Above its screen the robot has a visor with its cameras behind it. This is the rear layer, which carries them and lies flat on the face plate. Points are (x, h) from the screen's middle, in mm.

- The visor's front layers are 128 wide and 40 high, from h 33 to 73, with a flat lower edge. They stand 15 in front on M3 posts at (±57, 39.5) and (±18, 67.5).
- Depth sensor: 102 × 19 bar, 46 g, centred on h 51.5, with M3 threads at x ±30.
- Colour camera in front of the bar, on M2 posts at (±4, 67.5). Its flat cable, 11.5 wide, comes back at h 62.5 and must get down behind the bar to h 51.5, where it goes on through the face plate.
- Microphone plug, 7 × 2.9, passes at (17.5, 37.5).
- A screw head, 5.5 across and 2.4 high, stands on the face plate at (0, 37.5).
- The screws of sensor and camera posts come from behind. Their heads, up to 2.4 high, lie within the 3 mm face plate: the sensor's in 6.4 holes at (±30, 51.5), the camera's in the cable's window there, 14 wide from h 50 to 70.

A hand may push with 50 N. 100 a year.

The layer is a drilling pattern with two passages, so it is cut by laser from 3 mm acrylic, with the outline of the front layers so that nothing shows past them. A push on the visor goes down the four posts and through the sheet into the face plate, which lies against it round the posts.

At 3 mm the sheet is thicker than the 2.4 mm screw head. A slot 6.4 mm wide, open at the lower edge, goes round that head and lets the layer lie flat.

The camera's cable gets a window 14 mm wide from h 50 to 63.5. In it the cable steps down behind the sensor bar, so the bar can sit directly on the front face. Between window and camera screws 2.9 mm of sheet remain. The microphone plug passes a 9 × 4 mm opening. M3 holes are 3.4 mm and M2 holes 2.2 mm, which leaves play to line the cameras up.

CAD program (build123d, mm):

```python
"""Visor back."""

import math
from build123d import *

THIN = 3
M2_HOLE = 2.2
M3_HOLE = 3.4
M3_HEAD_HOLE = 6.4
SIDES = (1, -1)  # the robot's left, then its right
FLAT_WAY = (14, 3)
DISPLAY_SCREWS = ((-34, -37.5), (34, -37.5), (0, 37.5))
VISOR = ((56, 33), (63, 40), (64, 51), (57, 62), (42, 69), (23, 72), (0, 73))
OPTICS_H = 51.5
VISOR_SCREWS = [(i * x, h) for x, h in ((57, 39.5), (18, 67.5)) for i in SIDES]
DEPTH_SCREW_X = 30
CAMERA_HOLE_X = 4
CAMERA_HOLE_H = 67.5
CAMERA_LEAD_H = 62.5
MICROPHONE_H = 37.5
MICROPHONE_LEAD_X = 17.5
MICROPHONE_WAY = (9, 4)
CUT = Mode.SUBTRACT


def outline(*path, mode=Mode.ADD):
    """A closed outline: a point is reached by a straight line, a list of points by a smooth curve through them."""
    edges, here = [], path[0]
    for step in (*path[1:], path[0]):
        if isinstance(step, list):
            edges.append(Edge.make_spline([Vector(p) for p in (here, *step)]))
            here = step[-1]
        elif math.dist(here, step) > 1e-6:
            edges.append(Edge.make_line(here, step))
            here = step
    face = Face(Wire(edges))
    add(face if face.normal_at().Z > 0 else -face, mode=mode)


def flipped(points):
    """The other half of a symmetric outline, running back."""
    return [(-u, v) for u, v in reversed(points)]


def panel(u0, u1, v0, v1, radius=0, mode=CUT):
    with Locations(((u0 + u1) / 2, (v0 + v1) / 2)):
        if radius:
            RectangleRounded(abs(u1 - u0), abs(v1 - v0), radius, mode=mode)
        else:
            Rectangle(abs(u1 - u0), abs(v1 - v0), mode=mode)


def holes(points, d):
    with Locations(*[tuple(p) for p in points]):
        Circle(d / 2, mode=CUT)


DEPTH_SCREWS = [(i * DEPTH_SCREW_X, OPTICS_H) for i in SIDES]
CAMERA_SCREWS = [(i * CAMERA_HOLE_X, CAMERA_HOLE_H) for i in SIDES]


def visor_ways(top):
    """Openings behind the visor: the camera's flat cable steps down behind the depth sensor, and the microphones' lead passes below it."""
    panel(-FLAT_WAY[0] / 2, FLAT_WAY[0] / 2, OPTICS_H - FLAT_WAY[1] / 2, top, 1)
    with Locations((MICROPHONE_LEAD_X, MICROPHONE_H)):
        RectangleRounded(*MICROPHONE_WAY, 1, mode=CUT)


def visor_outline():
    outline(VISOR[0], [*VISOR[1:], *flipped(VISOR)[1:]])
    holes(VISOR_SCREWS, M3_HOLE)


x, h = DISPLAY_SCREWS[2]
with BuildPart() as part:
    with BuildSketch():
        visor_outline()
        holes(DEPTH_SCREWS, M3_HOLE)
        holes(CAMERA_SCREWS, M2_HOLE)
        visor_ways(CAMERA_LEAD_H + 1)
        with Locations((x, h - 5)):
            SlotCenterToCenter(10, M3_HEAD_HOLE, rotation=90, mode=CUT)
    extrude(amount=THIN)

result = part.part
```
